- One structure carries everything on a 34.9 g indoor quadcopter and rings its propellers. Datum: centre of the landing plane, z up, nose to -y.
- Motors at (±26.5, ±26.5), feet at z 2.2. Three M1.4 x 3 screws from below on a 6.6 mm circle need 1.6 mm in the foot. Foot outline: 1.3 mm radius round each screw, 2.35 mm from the axis between them. Leads leave at 112° from +x (front left, others mirrored), opposite one screw. A 2.8 mm flange and the shaft hang down to z 0.6.
- Propellers: 40 mm across, blades z 10.3 to 14.5.
- Circuit board: 26.8 mm square, corner forward, z 14 to 15. A round notch, 5.6 mm across, cuts that corner away about the front screw's place. Grommets (4.4 mm, bore 2.2) stand at z 12.7, 18 mm from centre left, right and rear.
- Camera mount: four M1.4 x 4 tapping screws at z 16.2, same radius, front included.
- Cell: 16 mm wide, 6.0 to 6.5 thick, slides in centrally.
- 5 N push on any rotor; crashes. Propellers go on and off their shafts by hand, with 15 to 50 N.
- Within 110 mm square; 30,000 a year.

Crashes ask for a material that bends and returns, and 30,000 a year pays for a mould. So this is one polypropylene moulding, opening along z without slides.

Each ring is 42 mm inside at its narrowest, 1 mm clear of the blade tips, and spans z 11 to 15.5. Its flared section stiffens a wall of about 0.9 mm. Four arms sweep from each seat into the ring. A 5 N push shared evenly gives 1.25 N x 13.5 mm = 17 N mm at an arm's root, about 22 MPa. Polypropylene yields at about 30. The arms can't take the fitting of a propeller: even 15 N would give about 66 MPa. So press propellers on with the frame flat on a table, which then bears the push under the motor seat, and pry them off against the motor, never against the ring.

The seat is 1.4 mm thick under the motor, which leaves the screws their 1.6 mm of thread. A slot 0.3 mm deep locates the foot, and crescents reach down to z 0 to guard the screw heads.

The cell runs under the rings in a slot 16.3 x 6.3 mm. Upper and lower straps are staggered so that both mould halves can form them. Ribs 0.5 mm high pinch the thinnest cell.

Posts are 2.3 mm across at the top and 2.4 at the foot, so the soft silicone grommets stretch over them by 0.1 to 0.2 mm. Their pilots are 1.2 mm.

The part in build123d (millimetres):

```python
"""Frame."""

import functools
import math
from bisect import bisect
from itertools import accumulate
from build123d import *

MOTOR_XY = 26.5                 # 53 between neighbours, 75 across
POST_R = 18.0                   # whoop board standard, 25.5 x 25.5, one corner forward
LEAD_ANGLE = 112                # the way the front left motor's leads leave
LOBES = (60, 180, 300)          # motor screws, from the lead direction
BOLT_R = 3.3                    # 08xx motor standard: 3 x M1.4 on a 6.6 circle
SCREW_CLEAR = 1.5
DUCT_R, LIP_R = 21.0, 23.05
DUCT_Z, LIP_Z, DUCT_TOP = 11.0, 15.1, 15.5
SEAT_UNDER, SEAT_Z, SEAT_TOP = 0.8, 2.2, 2.5  # the motor stands at SEAT_Z, in a shallow slot
SEAT_WAIST, SEAT_CROTCH, SEAT_HOLE, SEAT_EDGE_R = 3.7, 5.8, 3.5, 0.6
SEAT_FLANK = ((2.1, 5.4), (0.2, 4.5), (-1.7, 3.5), (-4.0, 2.7))  # from the inner arm round its screw to the outer arm
HEAD_POCKET, GUARD_D, GUARD_RAMP = 2.7, (3.7, 4.1), (3.3, 4.8)  # crescents round the screw heads, which rise out of the underside
ARM_ROWS = (  # radius, height, width, depth
    (7.5, (SEAT_UNDER + SEAT_TOP) / 2, 2.0, SEAT_TOP - SEAT_UNDER), (11.5, 2.4, 1.9, 1.8), (15.5, 4.3, 1.8, 1.9), (18.2, 6.4, 1.8, 1.9), (20.3, 8.8, 1.8, 1.6),
    (21.75, 11.3, 1.8, 1.2), (22.2, 13.2, 1.8, 1.0), (22.6, 15.05, 1.7, 0.4))
INNER_ARM_ROWS = (*ARM_ROWS[:2], (15.5, 4.6, 1.8, 1.7), (17.8, 6.8, 1.8, 1.4), (20.0, 9.1, 1.8, 1.3), (21.7, 11.4, 1.8, 1.2), *ARM_ROWS[-2:])
ARM_ROOT, ARM_OVAL = 4.7, 0.46  # the radius that an arm is aimed from; its corners, as a share of its width and depth
INNER_ARM, OUTER_ARM = (60, 45), (168, 151)  # root on the seat and end on the duct, from the lead direction
ARMS = {INNER_ARM: INNER_ARM_ROWS, (300, -45): ARM_ROWS, OUTER_ARM: ARM_ROWS, (192, 209): ARM_ROWS}
GUSSET_W, GUSSET_TOP = 1.9, (DUCT_R + 0.04, DUCT_Z + 0.6)
SHUT_DRAFT = 4                  # of faces beside which the mould's halves shut on each other
PAD_D, PAD_UNDER, PAD_Z = 5.4, 11.2, 12.7
CUP_D, CUP_H = 4.5, 0.4         # the rim that cups a grommet
POST_D, POST_TOP, PILOT_D, PILOT_DEPTH = 2.3, 16.2, 1.2, 4.0
BRACE_W, BRACE_HALF, BRACE_TOP = 1.3, 6.7, 15.25
BOW_END, BOW_MID, BOW_UNDER = (34.3, 6.4), 36.2, (12.7, 11.0)  # its underside in the middle and at the ducts
NOSE = (-31.2, -38.8, 4.9, 18)  # root y, tip y, half width, droop in degrees
TAIL_TAB = (32.0, 36.4, 5.2, 18)
TAB_T, FRAME_EDGE_R = 1.4, 0.45
SLOT_W, SLOT_H = 16.3, 6.3      # 1S 480 to 580 mAh pouch cell
TRAY_Z, TRAY_WALL, TRAY_DRAFT, TRAY_CORNER = 0.0, 1.0, 0.6, 1.8
LOWER_STRAP, UPPER_STRAP = (7.0, 10.0), (3.0, 5.8)
SLOT_Z = TRAY_Z + TRAY_WALL
TRAY_TOP = SLOT_Z + SLOT_H + TRAY_WALL
TRAY_END = (12.0, 14.7)
RIB_H, RIB_LAND, RIB_L = 0.5, 0.6, 6.0  # ramped ribs: the upper straps spring up, and clamp a cell 6.0 to 6.5 thick
FLOAT, FLOAT_Z = 0.75, 12.0     # room for the soft-mounted board beside the tray's walls, and the height from which it widens
BASE_LOBE_R = 1.3
BASE_HUB_R = 2.35
BOARD_SIDE = 26.8
UP = (Align.CENTER, Align.CENTER, Align.MIN)
DOWN = (Align.CENTER, Align.CENTER, Align.MAX)
CORNERS = {"front left": (1, -1), "front right": (-1, -1), "rear right": (-1, 1), "rear left": (1, 1)}
POSTS = [(0, -POST_R), (POST_R, 0), (0, POST_R), (-POST_R, 0)]


def polar(r, degrees, z=0.0):
    return Vector(r * math.cos(math.radians(degrees)), r * math.sin(math.radians(degrees)), z)


def motor_place(sx, sy):
    """On the floor under a motor, with +x along its leads."""
    lead = polar(1, LEAD_ANGLE)
    return Location((sx * MOTOR_XY, sy * MOTOR_XY, 0), math.degrees(math.atan2(-sy * lead.Y, sx * lead.X)))


MOTORS = [motor_place(*c) for c in CORNERS.values()]
BOLTS = [polar(BOLT_R, a) for a in LOBES]


def turned(*points):
    """Half section of a round piece, from (radius, height) corners."""
    with BuildSketch(Plane.XZ) as section:
        Polygon(*points, align=None)
    return section.sketch


def flowing(rows, start, end, count):
    """Place, heading, width and depth at even steps along a smooth curve through rows of (point, width, depth)."""
    points = [Vector(r[0]) for r in rows]
    run = [0, *accumulate((b - a).length for a, b in zip(points, points[1:]))]
    curve = Edge.make_spline(points, [Vector(start).normalized(), Vector(end).normalized()], parameters=run, scale=False)
    steps = []
    for f in (k / (count - 1) for k in range(count)):
        k = min(bisect(run, f * run[-1]), len(rows) - 1)
        share = (f * run[-1] - run[k - 1]) / (run[k] - run[k - 1])
        steps.append((curve @ f, curve % f, *(a + (b - a) * share for a, b in zip(rows[k - 1][1:], rows[k][1:]))))
    return steps


def trefoil(lobe, waist):
    """Three round lobes about the motor screws, joined by tangent arcs that pass the centre at waist."""
    along, across = BOLT_R / 2, BOLT_R * math.sqrt(3) / 2
    flank = ((waist - along) ** 2 + across ** 2 - lobe ** 2) / (2 * (lobe - waist + along))
    with BuildSketch() as outline:
        with BuildLine():
            for a in LOBES:
                touch = lambda bolt, side: polar(BOLT_R, bolt) + (polar(waist + flank, side) - polar(BOLT_R, bolt)).normalized() * lobe
                ThreePointArc(touch(a, a - 60), polar(BOLT_R + lobe, a), touch(a, a + 60))
                ThreePointArc(touch(a, a + 60), polar(waist, a + 60), touch(a + 120, a + 60))
        make_face()
    return outline.sketch


def duct_section():
    """Thin ring that flares into a bell mouth."""
    with BuildSketch(Plane.XZ) as section:
        with BuildLine():
            foot = ThreePointArc((DUCT_R, DUCT_Z + 0.45), (DUCT_R + 0.45, DUCT_Z), (DUCT_R + 0.9, DUCT_Z + 0.35))
            lip = ThreePointArc((LIP_R - 0.06, LIP_Z - 0.22), (LIP_R - 0.4, DUCT_TOP), (LIP_R - 0.8, LIP_Z + 0.2))
            ThreePointArc(foot @ 1, (DUCT_R + 1.25, 13.2), lip @ 0)
            ThreePointArc(lip @ 1, (DUCT_R + 0.35, 13.4), foot @ 0)
        make_face()
    return section.sketch


def on_arm(root_angle, end_angle, r, z):
    """The point of an arm's upright plane that lies r from the motor's axis."""
    root, way = polar(ARM_ROOT, root_angle), arm_way(root_angle, end_angle)
    ahead = root.dot(way)
    return root + way * (math.sqrt(ahead ** 2 + r ** 2 - ARM_ROOT ** 2) - ahead) + Vector(0, 0, z)


def arm_way(root_angle, end_angle):
    return (polar(ARM_ROWS[-1][0], end_angle) - polar(ARM_ROOT, root_angle)).normalized()


def arm_gusset(*angles):
    """Fills the corner between an arm and the duct's lower edge, which the mould couldn't open."""
    (face, high), low = GUSSET_TOP, DUCT_Z - 1.5
    with BuildPart() as gusset:
        revolve(turned((face - (high - low) * math.tan(math.radians(SHUT_DRAFT)), low), (DUCT_R + 0.8, DUCT_Z + 0.1), (DUCT_R + 0.8, high), (face, high)))
        with Locations(Plane(on_arm(*angles, DUCT_R, DUCT_Z), x_dir=arm_way(*angles), z_dir=(0, 0, 1))):
            Box(4, GUSSET_W, 4, mode=Mode.INTERSECT)
    return gusset.part


def oval(width, height, corner_w, corner_h):
    """A rectangle whose corners are quarter ellipses."""
    edges = []
    for sx, sy in ((1, 1), (-1, 1), (-1, -1), (1, -1)):
        x, y = sx * width / 2, sy * height / 2
        edges.append(Edge.make_bezier(*[(x, y - sy * corner_h), (x, y), (x - sx * corner_w, y)][::sx * sy], weights=[1, math.sqrt(0.5), 1]))
    return Face(Wire([e for a, b in zip(edges, edges[1:] + edges[:1]) for e in (a, Edge.make_line(a @ 1, b @ 0))]))


def arm_sections(*angles):
    """Sections of an arm that sweeps from the motor seat up into the duct: flat-topped where it leaves the seat, then oval."""
    rows = [(on_arm(*angles, r, z), width, depth) for r, z, width, depth in ARMS[angles]]
    way = arm_way(*angles)
    side = way.cross(Vector(0, 0, 1))
    sections = []
    for k, (point, tangent, width, depth) in enumerate(flowing(rows, way, way * 0.1 + Vector(0, 0, 1), 11)):
        corners = [SEAT_EDGE_R + (ARM_OVAL * size - SEAT_EDGE_R) * min(k / 3, 1) for size in (depth, width)]
        sections.append(Plane(point, x_dir=side.cross(tangent), z_dir=tangent) * oval(depth, width, *corners))
    return sections


def seat_outline():
    """Three-cornered plate whose edges sweep out into the four arms."""
    r, _, width, _ = ARM_ROWS[0]
    flank = lambda arm, side: on_arm(*arm, r, 0) + Vector(0, 0, side * width / 2).cross(arm_way(*arm))
    across = lambda p: Vector(p.X, -p.Y)
    inner, outer = arm_way(*INNER_ARM), arm_way(*OUTER_ARM)
    with BuildSketch() as outline:
        with BuildLine():
            Line(flank(INNER_ARM, -1), flank(INNER_ARM, 1))
            Spline(flank(INNER_ARM, 1), *SEAT_FLANK, flank(OUTER_ARM, -1), tangents=(-inner, outer))
            Line(flank(OUTER_ARM, -1), flank(OUTER_ARM, 1))
            mirror(about=Plane.XZ)
            for end, way, middle in ((flank(INNER_ARM, -1), inner, SEAT_WAIST), (flank(OUTER_ARM, 1), outer, -SEAT_CROTCH)):
                Spline(across(end), (middle, 0), end, tangents=(-across(way), way))
        make_face()
    return outline.sketch


@functools.cache
def seat():
    """Flat motor seat, flush with its arms; leads along +x."""
    with BuildPart() as part:
        extrude(Plane.XY.offset(SEAT_UNDER) * seat_outline(), SEAT_TOP - SEAT_UNDER, dir=(0, 0, 1))
        fillet(part.edges().filter_by(GeomType.LINE, reverse=True), SEAT_EDGE_R)
        # Guards round the screw heads
        with BuildPart():
            with PolarLocations(BOLT_R, len(LOBES), start_angle=LOBES[0]):
                Cone(GUARD_D[0] / 2, GUARD_D[1] / 2, SEAT_UNDER + SEAT_EDGE_R, rotation=(0, 0, 180), align=UP)
                Cylinder(HEAD_POCKET / 2, SEAT_UNDER + SEAT_EDGE_R, rotation=(0, 0, 180), align=UP, mode=Mode.SUBTRACT)
            revolve(turned((0, 0), (GUARD_RAMP[1], 0), (GUARD_RAMP[0], SEAT_UNDER + 0.1), (0, SEAT_UNDER + 0.1)), mode=Mode.SUBTRACT)
        # The slot that locates the motor's base
        extrude(Plane.XY.offset(SEAT_Z) * trefoil(BASE_LOBE_R + 0.1, BASE_HUB_R + 0.1), SEAT_TOP, dir=(0, 0, 1), mode=Mode.SUBTRACT)
        Cylinder(SEAT_HOLE / 2, SEAT_TOP, align=UP, mode=Mode.SUBTRACT)
        with Locations(*BOLTS):
            Cylinder(SCREW_CLEAR / 2, SEAT_TOP, align=UP, mode=Mode.SUBTRACT)
    return part.part


@functools.cache
def duct():
    """One duct with its four arms and its motor seat, leads along +x."""
    with BuildPart() as part:
        revolve(duct_section())
        for root, end in ARMS:
            loft(arm_sections(root, end))
            add(arm_gusset(root, end))
        add(seat())
    return part.part


def duct_rooms():
    """The air inside the four ducts, up to the middle of their walls."""
    with BuildPart() as rooms:
        with Locations(*[(m.position.X, m.position.Y, DUCT_Z + 0.3) for m in MOTORS]):
            Cone(DUCT_R + 0.55, LIP_R - 0.5, LIP_Z + 0.2 - DUCT_Z - 0.3, align=UP)
    return rooms.part


def tab_plane(tab):
    root, tip, _, droop = tab
    return Plane((0, root, BRACE_TOP), x_dir=(1, 0, 0), z_dir=(0, math.copysign(math.sin(math.radians(droop)), tip), math.cos(math.radians(droop))))


def tab_outline(tab):
    """Triangular tab between two ducts, sloping down to its tip."""
    root, tip, half, _ = tab
    way = math.copysign(1, tip)
    with BuildSketch(tab_plane(tab)) as outline:
        corners = [(-half + 0.5, 0), (half - 0.5, 0), (half, way * 1.1), (0, tip - root), (-half, way * 1.1)]
        Polygon(*corners[::int(way)], align=None)
        fillet(outline.vertices().sort_by(Axis.Y)[0 if way < 0 else -1], 1.0 if way < 0 else 3.0)
    return outline.sketch


def brace_profile():
    """Side view of the brace that carries a post from duct to duct."""
    with BuildSketch(Plane.XZ.offset(POST_R)) as profile:
        with BuildLine():
            Polyline((-BRACE_HALF + 1.7, BRACE_TOP), (-BRACE_HALF, BRACE_TOP), (-BRACE_HALF, PAD_UNDER + 0.2), (BRACE_HALF, PAD_UNDER + 0.2),
                     (BRACE_HALF, BRACE_TOP), (BRACE_HALF - 1.7, BRACE_TOP))
            Line((-PAD_D / 2, PAD_Z - 0.1), (PAD_D / 2, PAD_Z - 0.1))
            for s in (1, -1):
                TangentArc((s * PAD_D / 2, PAD_Z - 0.1), (s * (BRACE_HALF - 1.7), BRACE_TOP), tangent=(s, 0))
        make_face()
    return profile.sketch


@functools.cache
def tray():
    """Battery tray: two walls, with staggered upper and lower straps."""
    half, lean = SLOT_W / 2, math.tan(math.radians(TRAY_DRAFT))
    outside = half + TRAY_WALL
    with BuildPart() as part:
        with BuildSketch(Plane.YZ) as wall:
            with BuildLine():
                side = Polyline((0, TRAY_Z), (LOWER_STRAP[1], TRAY_Z), (TRAY_END[0] - 0.3, TRAY_TOP), (TRAY_END[1], DUCT_Z + 0.4), (TRAY_END[1], BRACE_TOP),
                                (TRAY_END[0] - 0.6, BRACE_TOP), (LOWER_STRAP[1], DUCT_Z), (LOWER_STRAP[0], TRAY_TOP), (0, TRAY_TOP))
                mirror(side, Plane.YZ)
            make_face()
        extrude(amount=outside + 1, both=True)
        with BuildSketch(Plane.XZ) as section:
            Polygon((-outside, TRAY_Z), (outside, TRAY_Z), (outside + 16 * lean, TRAY_Z + 16), (-outside - 16 * lean, TRAY_Z + 16), align=None)
            fillet(section.vertices().group_by(Axis.Y)[0], TRAY_CORNER)
        extrude(amount=20, both=True, mode=Mode.INTERSECT)
        # The slot opens downward under the upper straps and upward over the lower ones
        with BuildSketch(Plane.XZ):
            Polygon((-half - (SLOT_H + 1) * lean, SLOT_Z - 1), (half + (SLOT_H + 1) * lean, SLOT_Z - 1), (half, SLOT_Z + SLOT_H), (-half, SLOT_Z + SLOT_H), align=None)
        extrude(amount=LOWER_STRAP[0], both=True, mode=Mode.SUBTRACT)
        with BuildSketch(Plane.XZ.offset(LOWER_STRAP[0]), Plane.XZ.offset(-LOWER_STRAP[0] - 10)) as upward:
            Polygon((-half, SLOT_Z), (half, SLOT_Z), (half + 15 * lean, SLOT_Z + 15), (-half - 15 * lean, SLOT_Z + 15), align=None)
            fillet(upward.vertices().group_by(Axis.Y)[0], TRAY_CORNER - TRAY_WALL)
        extrude(amount=10, mode=Mode.SUBTRACT)
        with BuildSketch(Plane.XY.offset(TRAY_TOP - 1)):
            Rectangle(SLOT_W, 2 * LOWER_STRAP[0])
            with GridLocations(0, sum(UPPER_STRAP), 1, 2):
                Rectangle(SLOT_W, UPPER_STRAP[1] - UPPER_STRAP[0], mode=Mode.SUBTRACT)
        extrude(amount=2, mode=Mode.SUBTRACT)
        roof, (near, far) = SLOT_Z + SLOT_H, UPPER_STRAP
        with BuildSketch(Plane.YZ):
            with Locations(((near + far) / 2, roof), (-(near + far) / 2, roof)):
                Polygon((-RIB_LAND / 2, -RIB_H), (RIB_LAND / 2, -RIB_H), ((far - near) / 2, 0), ((near - far) / 2, 0), align=None)
        extrude(amount=RIB_L / 2, both=True)
        with BuildSketch(Plane.XY.offset(FLOAT_Z)):
            Rectangle(BOARD_SIDE + 2 * FLOAT, BOARD_SIDE + 2 * FLOAT, rotation=45)
        extrude(amount=BRACE_TOP - FLOAT_Z, taper=-SHUT_DRAFT, mode=Mode.SUBTRACT)
    return part.part


def side_brace():
    """Bowed outward from duct to duct, with a rounded back and an arched underside."""
    middle, ends = BOW_UNDER
    with BuildPart() as brace:
        with BuildSketch(Plane.XY.offset(ends)):
            with BuildLine():
                ThreePointArc((BOW_END[0], -BOW_END[1]), (BOW_MID, 0), BOW_END)
            trace(line_width=BRACE_W)
        extrude(amount=BRACE_TOP - ends, dir=(0, 0, 1))
        fillet(brace.edges().filter_by(GeomType.CIRCLE).group_by(Axis.Z)[-1], FRAME_EDGE_R)
        with BuildSketch(Plane.YZ):
            with BuildLine():
                arch = ThreePointArc((-BOW_END[1] - 1, ends), (0, middle), (BOW_END[1] + 1, ends))
                Line(arch @ 0, arch @ 1)
            make_face()
        extrude(amount=2 * BOW_MID, mode=Mode.SUBTRACT)
    return brace.part


def tab_body(tab):
    with BuildPart() as body:
        extrude(tab_outline(tab), TAB_T, dir=(0, 0, -1))
        fillet([e for e in body.edges() if abs((e % 0.5).Z) < 0.9], FRAME_EDGE_R)
    return body.part


@functools.cache
def make_frame():
    with BuildPart() as frame:
        # Post braces, pads and posts
        with BuildPart(mode=Mode.PRIVATE) as post:
            extrude(brace_profile(), BRACE_W, both=True)
            with BuildSketch(Plane.XY.offset(PAD_UNDER)):
                with Locations(POSTS[0]):
                    Rectangle(2 * BRACE_HALF + 2, BRACE_W)
            extrude(amount=5, taper=1, mode=Mode.INTERSECT)
            with Locations((0, -POST_R, PAD_UNDER)):
                Cone(PAD_D / 2, PAD_D / 2 - 0.03, PAD_Z + CUP_H - PAD_UNDER, align=UP)
            with Locations((0, -POST_R, PAD_Z)):
                Cone(CUP_D / 2 - CUP_H / 2, CUP_D / 2, CUP_H, align=UP, mode=Mode.SUBTRACT)
                Cone(POST_D / 2 + 0.06, POST_D / 2, POST_TOP - PAD_Z, align=UP)
            with Locations((0, -POST_R, POST_TOP)):
                Cone(PILOT_D / 2 - 0.05, PILOT_D / 2, PILOT_DEPTH, align=DOWN, mode=Mode.SUBTRACT)
        with PolarLocations(0, 4):
            add(post.part)
        with PolarLocations(0, 2):
            add(side_brace())
        for tab in (NOSE, TAIL_TAB):
            add(tab_body(tab))
        add(tray())
        add(duct_rooms(), mode=Mode.SUBTRACT)
        with BuildPart(mode=Mode.PRIVATE) as ducts:
            with Locations(MOTORS[0]):
                add(duct())
            mirror(about=Plane.YZ)
            mirror(about=Plane.XZ)
        add(ducts.part)
    return frame.part


result = make_frame()
```
